- Link between the elbow and the first wrist joint of a small robot arm.
- Both neighbours end in a socket of 54 mm bore, 8 mm deep, with a 62 mm outside. Rubber bands over the screws bring that to about 64 mm. The sockets' faces are 122.9 mm apart.
- Each socket has six radial countersunk M3 × 10 screws, 60° apart, 4 mm in from its face, with their heads 0.3 mm under its outside. A slot for a 4 mm pin lies midway between two screws and fixes the angle; the slots at the two ends are 180° apart.
- Length and angle between the sockets set the arm's accuracy.
- Load: 30 N m of bending and 15 N m of twist, reversing.
- Six loose wires, 1.2 mm each, run inside and must not chafe.
- As light as the joints allow, since the shoulder carries it. Dust and splashes outside.
- 20 a year.

Bending hardly counts here: 30 N m on a 49 × 45 mm tube is about 9 MPa, and under 5 at the row of screw holes, where the wall is thicker. In the spigots the wall is set by the threads instead. At 4.5 mm, an M3 screw gets eight turns directly in the aluminium, without nuts or inserts. Between the cones nothing needs that wall, and it would add 107 g to the tube's 185 g. So the outside there is 49 mm, which leaves a 2 mm wall.

So it is a 6061-T6 tube turned from thick-walled stock, with a 45 mm bore right through for the wires. The sockets' M3 × 10 screws would end 1.8 mm inside the bore, where the wires can chafe on them. The designers of both neighbours are therefore asked for M3 × 8 screws at the ends of this tube, which stop 0.2 mm short of the bore and get the eight turns.

Each end has a 53.96 mm spigot for the 54 mm socket. It is 7.7 mm long, 0.3 mm short of the socket's floor, so the tube always bears on its shoulder and the 122.9 mm holds. The shoulder flares to 64 mm, about flush with the bands, then runs down in a cone to 49 mm.

A reamed hole in each spigot takes the 4 mm pin as a press fit. The two are drilled 180° apart.

CAD program (build123d, mm):

```python
"""Forearm tube."""

from collections import namedtuple
from functools import cache
from math import cos, radians, sin
from types import SimpleNamespace
from build123d import *

FOREARM = 213.25
SEAL_SECTION = 4
CLOCK_PIN_D = 4
CLOCK_PIN_L = 8
CLOCK_PIN_OUT = 3.5
BEARING_W = 5
MAGNET_T = 3
REAR_T = 7
PILLAR_H = 15
CAP_PILLAR_H = 10
BOARD_T = 1.6
STAR_T = 1.5
STAR_LIFT = 1
DISC_LIFT = 4.2
BRAKE_SPRING_RISE = 0.15
ELBOW_REACH = 48
FOREARM_TUBE_D = 49  # between the cones; only the spigots need a wall for threads
SPIGOT_RELIEF = 0.3  # a tube bears on its shoulder


def joint_size(**sizes):
    """One size of joint. z runs from the output seam to the cap; the branch runs along x at z = height."""
    j = SimpleNamespace(**sizes)
    j.branch_d, j.chamber_d, j.neck_d = j.d - 2, j.d - 6, j.gear_d - 6
    j.rear_top = j.rear_z + REAR_T
    j.board_z = j.rear_top + PILLAR_H
    j.pillar_top = j.board_z + BOARD_T + CAP_PILLAR_H
    j.star_z = j.rear_top + STAR_LIFT
    j.clip_z = j.star_z + STAR_T + j.spring_t + BRAKE_SPRING_RISE
    j.disc_z, j.magnet_z = j.star_z + DISC_LIFT, j.board_z - MAGNET_T - 2.5
    j.seal_d, j.cam_z = j.neck_d + 2 * SEAL_SECTION, j.gear_top - 9
    j.seat_z = j.motor_z - BEARING_W
    j.stack = (j.motor_z + 3, j.rear_z - 5)
    j.window_x, j.window_z = j.stator_d / 2 + 3, (j.height - 7, j.height + j.socket_d / 2 - 3)
    return j


SMALL = joint_size(d=64, height=43, reach=42.35, rim=73.2, top=97, band=7.8, socket_d=54, socket_l=8, seam=(6, 3, 10, 4), gear_d=56, gear_top=28, gear_bolts=(6, 3, 25, 48),
                   hub_d=40, hub_bolts=(6, 3, 10, 28), motor_z=35, stator_d=42, rotor_d=25, rear_z=56, pillar_pcd=49, motor_ways=3, motor_inset=6.2, spring_t=0.35)
FOREARM_TUBE_L = FOREARM - ELBOW_REACH - SMALL.reach
PITCH = {2.5: 0.45, 3: 0.5, 4: 0.7, 5: 0.8, 6: 1, 8: 1.25, 10: 1.5, 12: 1.5}
DOWEL_PRESS = 0.02  # a dowel's hole is reamed so much under its size
Drilling = namedtuple("Drilling", "at along d depth through tap tap_depth sink ream")


def plain(at, along, d, depth, through=True, sink=0, ream=False):
    return Drilling(Vector(at), Vector(along), d, depth, through, 0, 0, sink, ream)


def tapped(at, along, m, depth, through=False, pitch=None):
    pitch = pitch or PITCH[m]
    return Drilling(Vector(at), Vector(along), round(m - pitch + 0.001, 1), depth if through else depth + 2.5 * pitch, through, (m, pitch), depth, 0, False)


def drill(holes):
    """Cuts holes into the part being built; blind ones end in the drill's point."""
    cutters = []
    for h in holes:
        r, lead = h.d / 2, 0.5
        mouth = h.tap[0] / 2 if h.tap else r
        side = [(h.sink / 2, -lead), (h.sink / 2, 0), (mouth, h.sink / 2 - mouth)] if h.sink else [(mouth, -lead)]
        side += [(mouth, h.depth + lead)] if h.through else [(mouth, h.tap_depth), (r, h.tap_depth), (r, h.depth)] if h.tap else [(r, h.depth)]
        tip = h.depth + (lead if h.through else 0.3 * h.d)
        section = Face(Wire.make_polygon([(x, 0, z) for x, z in [(0, -lead), *side, (0, tip)]]))
        cutters.append(Plane(h.at, z_dir=h.along) * Solid.revolve(section, 360, Axis.Z))
    if cutters:
        add(cutters, mode=Mode.SUBTRACT)


def polar(r, angle, z=0):
    return Vector(r * cos(radians(angle)), r * sin(radians(angle)), z)


def pitch_circle(count, d, z=0):
    return [polar(d / 2, (k + 0.5) * 360 / count, z) for k in range(count)]


def half_section(points):
    """Sketch of a turned piece's half section from (radius, z) points."""
    with BuildSketch(Plane.XZ) as section:
        Polygon(*points, align=None)
    return section.sketch


def turned(points, holes=()):
    with BuildPart() as piece:
        revolve(half_section(points), Axis.Z)
        drill(holes)
    return piece.part


def seam_points(j, frame=Location()):
    """Where the radial screws of a seam enter, and their ways; frame is the seam, z pointing out of the socket."""
    count, _, _, inset = j.seam
    return [((frame * Pos(p + (0, 0, -inset))).position, Plane(frame).from_local_coords(-p.normalized()) - frame.position) for p in pitch_circle(count, j.branch_d)]


def clock_pin_place(j, frame=Location()):
    """The radial pin of a spigot, between its screws; z runs outward from its inner end."""
    return frame * Pos(j.socket_d / 2 + CLOCK_PIN_OUT - CLOCK_PIN_L, 0, -j.seam[3]) * Rot(0, 90, 0)


def spigot_holes(j, wall, frame=Location()):
    pin = Plane(clock_pin_place(j, frame)).offset(CLOCK_PIN_L - CLOCK_PIN_OUT)
    return [tapped(at + way * (j.branch_d - j.socket_d) / 2, way, j.seam[1], wall, True) for at, way in seam_points(j, frame)] + [plain(pin.origin, -pin.z_dir, CLOCK_PIN_D - DOWEL_PRESS, wall, ream=True)]


def spigot_section(j, relief=0):
    r, end = j.socket_d / 2 - 0.02, relief - j.socket_l
    return [(r - 0.5, end), (r, end + 0.5), (r, 0)]


def link_tube_section(near, far, length, d, bores):
    """A tube that flares out to both seams; z runs from the near seam. bores: the wide bore from the near end, and the narrow one at the far end."""
    def end(j):
        flare = (j.d - d) / 2
        return [*spigot_section(j, SPIGOT_RELIEF), (j.d / 2, 0), (j.d / 2, 2.5), (d / 2 + 0.2 * flare, 2.5 + 1.2 * flare), (d / 2, 2.5 + 2 * flare)]

    step = [(bores[1] / 2, length - 10), (bores[0] / 2, length - 10)] if bores[0] != bores[1] else []
    return [(bores[0] / 2, SPIGOT_RELIEF - near.socket_l), *end(near), *[(r, length - z) for r, z in end(far)[::-1]], (bores[1] / 2, length + far.socket_l - SPIGOT_RELIEF), *step]


def link_tube_holes(near, far, length, bores, turn):
    """turn: of the far seam against the near one."""
    return spigot_holes(near, (near.socket_d - bores[0]) / 2) + spigot_holes(far, (far.socket_d - bores[1]) / 2, Pos(0, 0, length) * Rot(0, 0, turn) * Rot(180, 0, 0))


FOREARM_BORES = (45, 45)  # M3 x 8 seam screws stop 0.2 mm short of the bore, clear of the wires
FOREARM_TUBE_SECTION, FOREARM_TUBE_HOLES = link_tube_section(SMALL, SMALL, FOREARM_TUBE_L, FOREARM_TUBE_D, FOREARM_BORES), link_tube_holes(SMALL, SMALL, FOREARM_TUBE_L, FOREARM_BORES, 180)


@cache
def make_forearm_tube():
    return turned(FOREARM_TUBE_SECTION, FOREARM_TUBE_HOLES)


result = make_forearm_tube()
```
